- Keeps a belt pulley at its distance from a shaft bearing and passes the clamping force between them.
- Shaft: 14.98 mm in diameter, turning at up to 1,100 rpm.
- Bearing inner ring: 20.4 mm outside diameter. Its seal begins just beyond and must not be touched.
- The pulley's face is 20 mm from the ring's face. The pulley is 6061 aluminium, and a 5 mm wide keyway runs right through its 15 mm bore.
- Around the sleeve stand a circlip whose eyes reach in to 22.7 mm diameter, and a plate with a 24 mm hole.
- An M5 screw in the shaft's end clamps the stack with about 6 kN. A key carries the torque.
- Annual need: 400.

This is a ring in compression, so squareness and length matter more than strength. I turn and bore it from 11SMnPb30 bar, which cuts cleanly, and face it to 20 mm.

The outside is 20 mm. That covers nearly all of the inner ring but stays inside its 20.4 mm edge, off the seal. It also clears the circlip's eyes by 1.3 mm. The 15.1 mm bore slides over the shaft with 0.12 mm of play.

All edges have 0.3 mm chamfers, which leave end faces of about 102 mm². The clamping force presses them with 6,000 / 102 = 59 MPa, low for steel. At the pulley the keyway takes away about 9 mm², so the aluminium bears 6,000 / 93 = 65 MPa, about a quarter of the yield strength of 6061 in its usual T6 temper. Blackening protects the sleeve without adding a thick layer to its faces.

The part in build123d (millimetres):

```python
"""Spacer sleeve."""

from build123d import *

ON_BASE = (Align.CENTER, Align.CENTER, Align.MIN)
LEAD_IN = 0.3
POCKET_W = 27
FIXED_BEARING = (15, 32, 9, 20.4)
FIXED_IN = POCKET_W / 2 + 2
FIXED_OUT = FIXED_IN + FIXED_BEARING[2]
STAGE_FACE = 17
STAGE_Y = 53
SLEEVE_D, SLEEVE_BORE, SLEEVE_L = 20, 15.1, STAGE_Y - STAGE_FACE / 2 - FIXED_OUT


def ring(outside, bore, length):
    with BuildPart() as part:
        Cylinder(outside / 2, length, align=ON_BASE)
        Cylinder(bore / 2, length, align=ON_BASE, mode=Mode.SUBTRACT)
    return part.part


with BuildPart() as sleeve:
    add(ring(SLEEVE_D, SLEEVE_BORE, SLEEVE_L))
    chamfer(sleeve.edges().filter_by(GeomType.CIRCLE), LEAD_IN)

result = sleeve.part
```
